A 5 V regulator lies flat on the open circuit board of a small classroom robot, within reach of pupils' fingers, and needs cooling. Positions are from its screw hole, along the regulator.

- Tab 10 mm wide, from 2.8 ahead of the hole to 12.8 behind it, clamped through sink and board by one 4-40 screw.
- Legs drop into the board 17.2 behind the hole.
- Free room on the board: 7 mm ahead, 16.5 behind, 7.4 to each side. Nothing stands above.
- Heat: 0.7 W for minutes at a time, when it feeds the motors from 6 V with a 1 V drop at 0.7 A. Much less otherwise.
- Tab below 125 °C in a 25 °C room, still air. The regulator has its own thermal cut-out.
- 3,000 a year.

The regulator lies flat, so the sink is a channel with the tab screwed to its floor and two sides standing up in the air. I cut it from 1 mm 1050-H14, which conducts heat better than the stronger alloys and folds easily. An extrusion would need its own die for 3,000 short pieces.

The channel is 19 mm long, 13.6 wide and 24 high. Its sides are longer than the floor is wide, so a press brake's punch would be in their way: both are folded up at once round a bar 11.6 mm wide. Inside it is 11.6 mm wide, 0.8 mm clear of the tab on each side above the bends. The bends' inner radius of 0.5 mm leaves 10.6 mm of flat floor. A radius of 1 mm would leave only 9.6 mm, and the 10 mm tab would ride up on the bends by 0.02 mm. The screw hole sits off centre, so the sink ends 13.7 mm behind it and stays clear of the bare legs. Four slots split each side into five fingers.

The sides offer about 1,740 mm² to the air. At 12 W/m²K, a steady 0.7 W heats them by 34 K, to some 59 °C. That is 66 K inside the limit. But pupils can reach the sink, and bare metal burns at a brief touch from 65 °C or so. That is only some 6 K away, so it must be tested. Sides 9.5 mm high would hold the regulator's limit too, but with about 640 mm² they would reach some 115 °C, 50 K too hot to touch. Black anodising helps the sink radiate.

The model, in build123d:

```python
"""Heat sink, drawn about the middle of its length, with Z = 0 on the board.

The screw hole is at Y = -4.2, and +Y runs back toward the regulator's legs. REGULATOR_AT and SINK_Y are places on the board.
"""

from build123d import *

SCREW_HOLE = 3.2
REGULATOR_AT = (31.3, -12.2)
SINK_L, SINK_W, SINK_H, SINK_T, SINK_Y = 19, 13.6, 24, 1, -8  # so high, the sides stay cool enough to touch
SINK_BEND_R = 0.5  # inside the bends, so that the 10 wide tab lies flat
SINK_FINS, SINK_GAP, SINK_GAP_DEPTH = 5, 1.6, 4.5
UP = (Align.CENTER, Align.CENTER, Align.MIN)


def outline(points):
    """A face through (x, y) corners; a third number rounds that corner."""
    with BuildSketch() as sketch:
        with BuildLine():
            Polyline(*[p[:2] for p in points], close=True)
        make_face()
        for x, y, r in (p for p in points if len(p) == 3):
            fillet(sketch.vertices().sort_by_distance((x, y, 0))[0], r)
    face = sketch.sketch.face()
    return face if face.normal_at().Z > 0 else -face


def prism(face, low, high, plane=Plane.XY):
    return Solid.extrude(plane.offset(low) * face, plane.z_dir * (high - low))


def sink_gaps():
    pitch = (SINK_L + SINK_GAP) / SINK_FINS
    return [(k - (SINK_FINS - 2) / 2) * pitch for k in range(SINK_FINS - 1)]


half = SINK_W / 2
side = [(half, SINK_H), (half, 0, SINK_BEND_R + SINK_T)], [(half - SINK_T, SINK_T, SINK_BEND_R), (half - SINK_T, SINK_H)]
flipped = [[(-p[0], *p[1:]) for p in reversed(points)] for points in side]
section = outline(side[0] + flipped[0] + flipped[1] + side[1])
with BuildPart() as sink:
    add(prism(section, -SINK_L / 2, SINK_L / 2, Plane.XZ))
    with Locations(*[(0, y, SINK_H - SINK_GAP_DEPTH) for y in sink_gaps()]):
        Box(2 * SINK_W, SINK_GAP, SINK_H, align=UP, mode=Mode.SUBTRACT)
    with Locations((0, REGULATOR_AT[1] - SINK_Y)):
        Hole(SCREW_HOLE / 2)

result = sink.part
```
